At the end of each of two rows of blocks behind a toy robot's body, the joint changes from a sliding plate to push-in pins. The plate arrives at the front face: 12 × 12 × 1.8 mm on a 6 mm pillar 2.5 mm long with 0.27 mm ribs, and the block slides down over it. Rear panels pin on 18 mm behind that face, with two pins 6 mm to the outer side of the plate's middle, one level with it and one 6 mm lower. A tie beam pins on 9 mm above the middle, with pins 3 and 9 mm ahead of the rear plane. All pins have 3.7 mm shanks and 4.4 mm lips that catch 5.1 mm deep and end at 6 mm. One part must fit left and right; 60,000 a year.

To serve both sides, the rear gets two columns of holes, 6 mm left and right of the middle, and each row uses the outer one. Two more holes lie in the top. The T-slot fills the front, with slits beside its lips so that they can spring over the plate's ribs.

Every pin needs a hollow behind its 5.1 mm of hole for the lips to open. For the rear pins I cut a deep pocket into each side, which also removes about a quarter of the block and leaves a web about 1.2 mm thick in the middle. The rear wall and the upper corners stay 5 mm thick, so they cool slowly and may sink. For the rear one of the top pins, a narrow window from the rear gives the lips their room; the front one's lips open into the side pockets and a narrower window that joins them.

The openings face all ways, so the ABS mould has a slide on each of the four sides. It is gated at the rear, where nothing slides.

The part in CadQuery (millimetres):

```python
"""End block. A T-slot in front, pin holes behind and on top; the pins' lips catch in the pockets at its sides.
The origin is the plate's middle on the front face; z points forward, and x down, toward the slot's mouth."""

import math
import cadquery as cq

P = 6  # hole pitch
GAP = 0.1  # every face stands this far inside its line of the grid
BEAM = P - 2 * GAP
HOLE, CBORE, CBORE_DEPTH = 3.8, 4.6, 0.9
LAND = P - CBORE_DEPTH  # where a pin's lip catches, from the mouth of the hole
THIN = P / 2  # length of a hole that takes a pin's short end
DRAFT, SLIDE_DRAFT = 1, 0.6
PLATE = 12
PLATE_T = 1.8
PILLAR = 6
PILLAR_H = 2.5
DETENT, DETENT_ROOT, DETENT_CREST, LIP_PLAY = 0.27, 0.7, 0.3, 0.02  # about 15 N on and 40 N off
LIP_CREST, LIP_RAMP, LIP_ROUND = 1.2, 3, 1.2  # where a lip's crest and its lead-in end; the radius at its mouth
SPRING_X, SPRING_Y = (-3.7, 7.7), (4.4, 5.4)  # slits let the lips spring; long, to keep them under 1.5% strain
RELIEF_END, RELIEF = -4.6, 1  # frees the inner end of each lip
SEAT_FROM, SEAT_PLAY, SEAT_LEAD = 5.4, 0.02, 10  # the lands that hold a seated plate: inner edge, play a side, angle of their lead-in
WAY_LENGTH = 45
SOCKET = 3 * P - 2 * GAP  # square of a block that has a T-slot
END_DEPTH = 18
X, Y, Z = (1, 0, 0), (0, 1, 0), (0, 0, 1)


def lean(depth, angle=SLIDE_DRAFT):
    return depth * math.tan(math.radians(angle))


def drafted(place, wide, high, deep, draft=SLIDE_DRAFT):
    """A block that stands on the place and narrows along its z."""
    return cq.Workplane(place).rect(wide, high).extrude(deep, taper=draft)


def pin_hole(length=P):
    """Runs down from its mouth at z = 0. The counterbore takes a pin's collar; the hole is drafted."""
    origin, down = cq.Vector(0, 0, 0), cq.Vector(0, 0, -1)
    radius = HOLE / 2 + lean(min(length, LAND))
    bore = cq.Solid.makeCone(radius, radius - lean(length), length, origin, down)
    cbore = cq.Solid.makeCone(CBORE / 2, CBORE / 2 - lean(CBORE_DEPTH, DRAFT), CBORE_DEPTH, origin, down)
    return cq.Workplane(obj=bore).union(cq.Workplane(obj=cbore))


def plate_way():
    """The wide part of a T-slot: under the face z = 0, seated at the origin, open toward +x.
    It is drafted, but for lands round both edges of the seated plate, which leave it 0.2 degrees to rock."""
    length = WAY_LENGTH + PLATE / 2 + GAP
    grown, middle = 2 * (GAP + lean(length)), -PILLAR_H - PLATE_T / 2
    mouth, run_in = cq.Plane((WAY_LENGTH, 0, middle), Y, (-1, 0, 0)), WAY_LENGTH - PLATE / 2
    flared = 2 * (SEAT_PLAY + lean(run_in, SEAT_LEAD))
    return (
        cq.Workplane("XY", origin=(0, 0, middle))
        .box(2 * PLATE, PLATE + 2 * SEAT_PLAY, PLATE_T + 2 * SEAT_PLAY)
        .union(drafted(mouth, PLATE + flared, PLATE_T + flared, run_in, SEAT_LEAD))
        .union(
            cq.Workplane("XY", origin=(-PLATE, 0, -P))
            .box(WAY_LENGTH + PLATE, 2 * SEAT_FROM, P, centered=(False, True, False))
        )
        .intersect(drafted(mouth, PLATE + grown, PLATE_T + grown, length))
    )


def pillar_way(mouth=SOCKET / 2):
    """The narrow part of a T-slot. Its lips close on the pillar, a notch in each takes a detent, and they are rounded at the mouth."""
    tight = PILLAR / 2 + LIP_PLAY
    free = tight + DETENT
    back, turn = -free - GAP, RELIEF_END + RELIEF / 2
    s, c = 0.5, math.sqrt(3) / 2  # sine and cosine of 30 degrees
    round_x, round_y = mouth - LIP_ROUND, free + LIP_ROUND
    entry = (round_x + LIP_ROUND * c, round_y - LIP_ROUND * s)
    flare = (entry[0] + 0.6 * s, entry[1] + 0.6 * c)
    return (
        cq.Workplane("XY", origin=(0, 0, 0.5))
        .moveTo(back, 0)
        .lineTo(back, tight - RELIEF)
        .lineTo(turn, tight - RELIEF)
        .threePointArc((RELIEF_END, tight - RELIEF / 2), (turn, tight))
        .lineTo(-DETENT_ROOT - GAP, tight)
        .lineTo(-DETENT_CREST - GAP, free)
        .lineTo(DETENT_CREST + GAP, free)
        .lineTo(DETENT_ROOT + GAP, tight)
        .lineTo(LIP_CREST, tight)
        .lineTo(LIP_RAMP, free)
        .lineTo(round_x, free)
        .threePointArc((round_x + LIP_ROUND * s, round_y - LIP_ROUND * c), entry)
        .lineTo(*flare)
        .lineTo(WAY_LENGTH, flare[1] + lean(WAY_LENGTH))
        .lineTo(WAY_LENGTH, 0)
        .close()
        .extrude(-0.5 - PILLAR_H)
        .mirror("XZ", union=True)
    )


def spring_slits(depth=PILLAR_H):
    """They leave the edge of each lip as a beam, which a detent pushes aside by 0.25."""
    return (
        cq.Workplane("XY")
        .pushPoints([(sum(SPRING_X) / 2, s * sum(SPRING_Y) / 2) for s in (-1, 1)])
        .slot2D(SPRING_X[1] - SPRING_X[0], SPRING_Y[1] - SPRING_Y[0])
        .extrude(-depth)
    )


def t_slot(mouth=SOCKET / 2):
    return plate_way().union(pillar_way(mouth)).union(spring_slits())


def lip_holes(depth=THIN):
    """A hole through each lip of a T-slot. It ends at the slit, and leaves the spring whole"""
    return (
        cq.Workplane("XY")
        .pushPoints([(0, -P), (0, P)])
        .circle(HOLE / 2)
        .extrude(-depth)
        .cut(cq.Workplane("XY").rect(P, sum(SPRING_Y)).extrude(-depth))
    )


END_TOP_HOLES = [cq.Plane((-1.5 * P, 0, -END_DEPTH + d), Y, (-1, 0, 0)) for d in (P / 2, 1.5 * P)]
END_REAR_HOLES = [cq.Plane((i * P, j * P, -END_DEPTH), X, (0, 0, -1)) for i in (0, 1) for j in (-1, 1)]


def end_windows():
    """Open from the rear, across the ends of the top holes. The rear pin's lips catch in the wide one;
    the front pin's catch in the side pockets and the narrow one, which joins them."""
    mouth = cq.Plane((-1.5 * P + LAND + 0.55, 0, -END_DEPTH), X, Z)
    return drafted(mouth, 1.25, 5, P).union(drafted(mouth, 1.25, 2, 2 * P))


def end_pocket(side):
    return drafted(cq.Plane((4, side * 1.5 * P, -9.4), X, (0, -side, 0)), 15.8, 7, 1.5 * P - 0.6)


block = (
    cq.Workplane("XY", origin=(0, 0, -GAP))
    .rect(SOCKET, SOCKET)
    .extrude(-END_DEPTH + 2 * GAP)
    .edges("|Z")
    .fillet(BEAM / 2)
    .cut(t_slot())
    .cut(lip_holes())
    .cut(end_windows())
    .cut(end_pocket(-1))
    .cut(end_pocket(1))
)
for place in END_TOP_HOLES + END_REAR_HOLES:
    block = block.cut(cq.Workplane(obj=pin_hole().val().moved(cq.Location(place))))

result = block
```
